Job: reverse the drive to one track of a small toy when an idler swings into mesh with this gear.

Distances are from the gear's own axis, heights from the frame pad behind it. A 25-tooth wheel gear, 27.5 mm away, is always in mesh, from 0.3 to 6.3 high. The idler has 12 teeth and a tip radius of 6.8. It swings in on a 13.5 mm arm whose pivot is 34.5 mm away, and ends 21 mm away. It is clear of the wheel gear 25.5 degrees before the end of its swing, and must not touch this gear earlier. All are module 1, 20 degrees. A pawl, from 0.8 to 4.3 high, rests between the teeth and blocks one direction.

The frame leaves a circle of 33 mm diameter. The axle is an M3 pan-head screw, head 5.6 × 2.4. The body's wall is 9.2 above the pad. Teeth carry 8 N at a stall. 20 a year, indoor use.

Centre distances of 27.5 and 21 mm to gears of 25 and 12 teeth at module 1 give 30 teeth.

The critical moment is the idler's arrival. With tips 0.9 mm high, first contact comes 23.0 degrees before the end of the swing, 2.4 degrees after the idler has left the other gear. Full 1 mm tips would cut that gap to 1.7 degrees. The last 0.5 mm of each tooth narrows to a 0.2 mm land, so that tips meeting head on tend to slide past each other.

The outside diameter is 31.8 mm, which leaves 0.6 mm all round in the frame. The gear is 6 mm wide, and its tooth ends are bevelled by 1.4 mm. A recess 0.6 mm deep lowers the screw's head to 0.8 mm from the body's wall; without it only 0.2 mm would be left.

Solid PLA, printed flat in fine layers, serves for 8 N. The bore is drilled to 3.1 mm as a plain bearing.

The part in CadQuery (millimetres):

```python
"""Reversing gear. Its inner face is on z = 0, which lies 0.3 above the frame pad."""

import math
import cadquery as cq


def polar(r, angle):
    return r * math.cos(math.radians(angle)), r * math.sin(math.radians(angle))


M3_RUN = 3.1
MODULE, PRESSURE_ANGLE, BACKLASH = 1, 20, 0.35
REVERSE_TEETH = 30
REVERSE_TIP = 0.9
POINT_H, POINT_LAND = 0.5, 0.2  # the gears that change over have pointed teeth, which slide past each other
GEAR_W = 6
TOOTH_BEVEL = 1.4
RECESS_D = 7
REVERSE_RECESS = 0.6


def gear_outline(teeth, addendum=1):
    """Involute teeth, the first of them on +x."""
    pitch = MODULE * teeth / 2
    base, root, tip = pitch * math.cos(math.radians(PRESSURE_ANGLE)), pitch - 1.25 * MODULE, pitch + addendum * MODULE
    foot, knee = max(base, root + 0.1 * MODULE), tip - POINT_H

    def involute(r):
        angle = math.acos(min(base / r, 1))
        return math.tan(angle) - angle

    def half(r):
        return math.degrees((math.pi * MODULE - BACKLASH) / (4 * pitch) + involute(pitch) - involute(r))

    land = math.degrees(POINT_LAND / 2 / tip)
    outline = cq.Workplane("XY").moveTo(*polar(root, -half(foot)))
    for k in range(teeth):
        a, b = 360 * k / teeth, 360 * (k + 1) / teeth
        outline = (
            outline.lineTo(*polar(foot, a - half(foot)))
            .threePointArc(polar(pitch, a - half(pitch)), polar(knee, a - half(knee)))
            .lineTo(*polar(tip, a - land))
            .threePointArc(polar(tip, a), polar(tip, a + land))
            .lineTo(*polar(knee, a + half(knee)))
            .threePointArc(polar(pitch, a + half(pitch)), polar(foot, a + half(foot)))
            .lineTo(*polar(root, a + half(foot)))
            .threePointArc(polar(root, (a + b) / 2), polar(root, b - half(foot)))
        )
    return outline.close()


def gear_blank(teeth, addendum=1):
    """A gear on z = 0 with both ends of its teeth bevelled."""
    tip = MODULE * (teeth / 2 + addendum)
    over = 0.1
    rim = [
        (tip - TOOTH_BEVEL, 0),
        (tip + over, TOOTH_BEVEL + over),
        (tip + over, GEAR_W - TOOTH_BEVEL - over),
        (tip - TOOTH_BEVEL, GEAR_W),
    ]
    bevelled = (
        cq.Workplane("XZ")
        .polyline([(0, 0), *rim, (0, GEAR_W)])
        .close()
        .revolve(360, (0, 0), (0, 1))
    )
    return gear_outline(teeth, addendum).extrude(GEAR_W).intersect(bevelled)


gear = (
    gear_blank(REVERSE_TEETH, addendum=REVERSE_TIP)
    .faces(">Z")
    .workplane(origin=(0, 0, GEAR_W))
    .cboreHole(M3_RUN, RECESS_D, REVERSE_RECESS)
)

result = gear
```
